A robot arm's shoulder is relieved by three nested compression springs, and this part houses them and swings with them on two fixed 40 mm pins; 1,000 are needed a year. Measured from the pins' axis along the pull rod, a 300 mm square end plate closes the housing 300 mm ahead, and a 258 mm spring plate travels inside, its back moving from 160 mm behind the axis to 46 mm ahead. The rod rises 7° ahead with the arm upright, and swings from 12° down to 25° up as the arm leans. The pins enter from both sides through sealed needle bearings, 47 mm outside and 20 mm wide, between two ears whose inner faces stand 157 mm from the rod's axis; the springs push the end plate away with up to 22 kN, outdoors in mortar dust and splash, and fitters must be able to grease them and to lift the spring plate slightly while pinning the unit on.

The load is small for the size: 22 kN over a barrel 290 mm outside and 264 inside is 22,000 / 11,300 = 2 MPa. So the wall of 13 mm is there for sound casting, and sand-cast ductile iron gives barrel, floor, flange and bosses in one piece. A welded tube would need bosses and flange set true to each other each time.

The bore leaves 3 mm round the spring plate, and the floor lies 8 mm behind its rearmost place. Behind the pins the barrel thickens to 20 mm. Each bearing seat is 20 mm deep and ends on a 3 mm shoulder. The boss faces stand at 155 mm, 2 mm clear of the ears.

The flange is 48 mm thick, for four M16 threads at 116 mm each way. Six 9 mm holes in the floor let air through, two M16 threads there take jack screws, and a plugged M8 hole in the side admits grease. Water leaves by the lowest of the six only down to 132 - 109.5 = 22.5 mm above the bore's underside, and the springs would rust in the rest. So two 9 mm drains go through the shell's underside, the program's -X side: one through the barrel, 150 mm behind the pins' axis, and one through the flange, 285 mm ahead of it, since the rod dips ahead once the arm leans back more than 15° and water then runs to the end plate. Their edges lie 13.5 mm from the floor and 10.5 mm from the end plate, so at the steepest 13.5 x tan 25° = 6 mm of water stays behind the springs, and 10.5 x tan 12° = 2 mm under them.

Off the arm the spring plate lies on the floor, and the outer spring, 534 mm long when free, is still held at 454; the three then push with about 5 kN. The end plate's screws let go after 25 mm of those 80, and the plate would fly at whoever undoes them. The barrel carries a warning plate that says so, glued on over the paint, and the end plate goes on before the rod's eye and comes off after it, as the eye would stop it halfway with the springs still pressed, and only with the unit off the arm, in a press or on two M16 rods 160 mm long with nuts, in opposite corners.

The part in FreeCAD (millimetres):

```python
"""Balancer shell."""

import math
import FreeCAD as App
import Part
from FreeCAD import Vector


def polar(radius, angle, centre=(0, 0)):
    return (centre[0] + radius * math.cos(math.radians(angle)), centre[1] + radius * math.sin(math.radians(angle)))


def ring(count, radius, start=0, centre=(0, 0)):
    return [polar(radius, start + 360 * k / count, centre) for k in range(count)]


def corners(x, y, centre=(0, 0)):
    return [(centre[0] + a * x, centre[1] + b * y) for a, b in ((1, 1), (-1, 1), (-1, -1), (1, -1))]


PITCH = {3: 0.5, 4: 0.7, 5: 0.8, 6: 1, 8: 1.25, 10: 1.5, 12: 1.75, 16: 2, 20: 2.5, 24: 3}  # ISO 261
LEAD = 0.5
STOCK = 3
MIDDLE = [(0, 0)]


# Half sections of what each machined feature takes away, with its face at z = 0
def facing(d, inner=0, stock=3.5):
    return [(inner / 2, 0), (d / 2, 0), (d / 2, stock), (inner / 2, stock)]


def seat(d, depth, fit=False):
    mouth = [(d / 2 + LEAD, 1), (d / 2 + LEAD, 0), (d / 2, -LEAD)] if fit else [(d / 2, 1)]
    return [(0, 1), *mouth, (d / 2, -depth), (0, -depth)]


def tip(d, depth):
    return [(d / 2, -depth), (0, -depth - d / 2 * math.tan(math.radians(20)))]


def drilled(d, depth):
    return [(0, 1), (d / 2, 1), *tip(d, depth)]


def tap_drill_depth(d, depth):
    return depth + 2.5 * PITCH[d]


def tapped(d, depth):
    core = d - PITCH[d]
    return [(0, 1), (d / 2, 1), (d / 2, -depth), (core / 2, -depth), *tip(core, tap_drill_depth(d, depth))]


SHELL_MOUTH = 300
SHELL_SQUARE = 300
SHELL_FLANGE = 48
SHELL = [(0, -182), (151, -182, 24), (152, -48, 3), (145, -42, 3), (145, 275), (0, 275)]
SHELL_ROOM = [(0, -168), (132, -168, 6), (132, 340), (0, 340)]
SHELL_SCREWS, SHELL_VENTS, SHELL_BOSS = corners(116, 116), ring(6, 105), 155
SHELL_PORT_AT = (-45, 152, -70)  # angle, radius and z of the plugged hole through which the springs are greased
SHELL_PORT_JIG = [("+Z", 0, MIDDLE, tapped(8, 10)), ("+Z", 0, MIDDLE, drilled(6.75, 22))]
SHELL_JIG = [
    ("-Z", -182, SHELL_VENTS, drilled(9, 20)),
    ("-Z", -182, ring(2, 60, 90), tapped(16, 19)),  # the two in the bottom take jack screws
    ("+Z", SHELL_MOUTH + STOCK, SHELL_SCREWS, tapped(16, 32)),
]
SHELL_DRAINS = [("-X", -152, [(0, -150)], drilled(9, 22)), ("-X", -150, [(0, 285)], drilled(9, 20))]  # through the underside, near the floor and near the end plate
SHELL_CUTS = [("+Z", SHELL_MOUTH, MIDDLE, facing(390, 250))]
for way, side in (("+Y", 1), ("-Y", -1)):
    for profile in (facing(92), seat(42, 27), seat(47, 20, True)):
        SHELL_CUTS.append((way, side * SHELL_BOSS, MIDDLE, profile))


def point(way, level, spot):
    """The place of a spot on the face at that level."""
    k = "XYZ".index(way[1])
    return Vector(*spot[:k], level, *spot[k:])


def toward(way):
    return point(way, int(way[0] + "1"), (0, 0))


def on(way, level, spot=(0, 0)):
    """A place on a face, with z pointing out of it."""
    return App.Placement(point(way, level, spot), App.Rotation(Vector(0, 0, 1), toward(way)))


def outline(points, x_dir=Vector(1, 0, 0), y_dir=Vector(0, 1, 0)):
    """A face through (x, y) corners; a third number rounds that corner."""
    places = [x_dir * p[0] + y_dir * p[1] for p in points]
    edges, ends = [], []
    for k, here in enumerate(points):
        corner = places[k]
        radius = here[2] if len(here) > 2 else 0
        if not radius:
            ends.append((corner, None, corner))
            continue
        a = (places[k - 1] - corner).normalize()
        b = (places[(k + 1) % len(places)] - corner).normalize()
        half = a.getAngle(b) / 2
        back = radius / math.tan(half)
        middle = corner + (a + b).normalize() * (radius / math.sin(half) - radius)
        ends.append((corner + a * back, middle, corner + b * back))
    for (start, middle, end), (following, _, _) in zip(ends, ends[1:] + ends[:1]):
        if middle is not None:
            edges.append(Part.Arc(start, middle, end).toShape())
        if (following - end).Length > 1e-6:
            edges.append(Part.LineSegment(end, following).toShape())
    return Part.Face(Part.Wire(edges))


def rounded(wide, high, radius, centre=(0, 0)):
    return [(x, y, radius) for x, y in corners(wide / 2, high / 2, centre)]


def spin(profile, axis="Z"):
    """Revolves a half section of (radius, level) about an axis."""
    way = "+" + axis
    radial = point(way, 0, (0.6, 0.8))
    return outline(profile, radial, toward(way)).revolve(Vector(0, 0, 0), toward(way), 360)


def prism(points, start, end):
    """Extrudes an outline along z, from one level to another."""
    return outline(points).translated(Vector(0, 0, start)).extrude(Vector(0, 0, end - start))


def machine(piece, cuts, frame=App.Placement()):
    """Takes faces, seats and holes off a piece."""
    for way, level, spots, profile in cuts:
        tool = spin(profile)
        for spot in spots:
            piece = piece.cut(tool.transformed((frame * on(way, level, spot)).toMatrix()))
    return piece


def balancer_shell_skin():
    back = SHELL_MOUTH - SHELL_FLANGE
    flange = prism(rounded(SHELL_SQUARE, SHELL_SQUARE, 60), back, SHELL_MOUTH + STOCK)
    flange = flange.makeFillet(4, [e for e in flange.Edges if e.CenterOfMass.z < back + 0.01])
    # the blend from the barrel into the flange's corners
    blend = spin([(0, back - 48), (143, back - 48), (146, back + 1, 32), (184, back + 1), (184, back + 6), (0, back + 6)])
    blend = blend.common(prism(rounded(SHELL_SQUARE - 4, SHELL_SQUARE - 4, 58), 0, SHELL_MOUTH))
    bosses = spin([(0, -SHELL_BOSS - STOCK), (38, -SHELL_BOSS - STOCK), (41, 0), (38, SHELL_BOSS + STOCK), (0, SHELL_BOSS + STOCK)], "Y")
    skin = spin(SHELL)
    for part in (flange, blend, bosses):
        skin = skin.fuse(part).removeSplitter()
    return skin


def balancer_shell_room():
    return spin(SHELL_ROOM)


SHELL_PORT = App.Placement(Vector(0, 0, 0), App.Rotation(Vector(0, 0, 1), SHELL_PORT_AT[0])) * on("+X", SHELL_PORT_AT[1], (0, SHELL_PORT_AT[2]))

shell = balancer_shell_skin().cut(balancer_shell_room())
shell = machine(shell, SHELL_JIG + SHELL_DRAINS + SHELL_CUTS)
shell = machine(shell, SHELL_PORT_JIG, SHELL_PORT)

result = shell.removeSplitter()
Part.show(result)
```
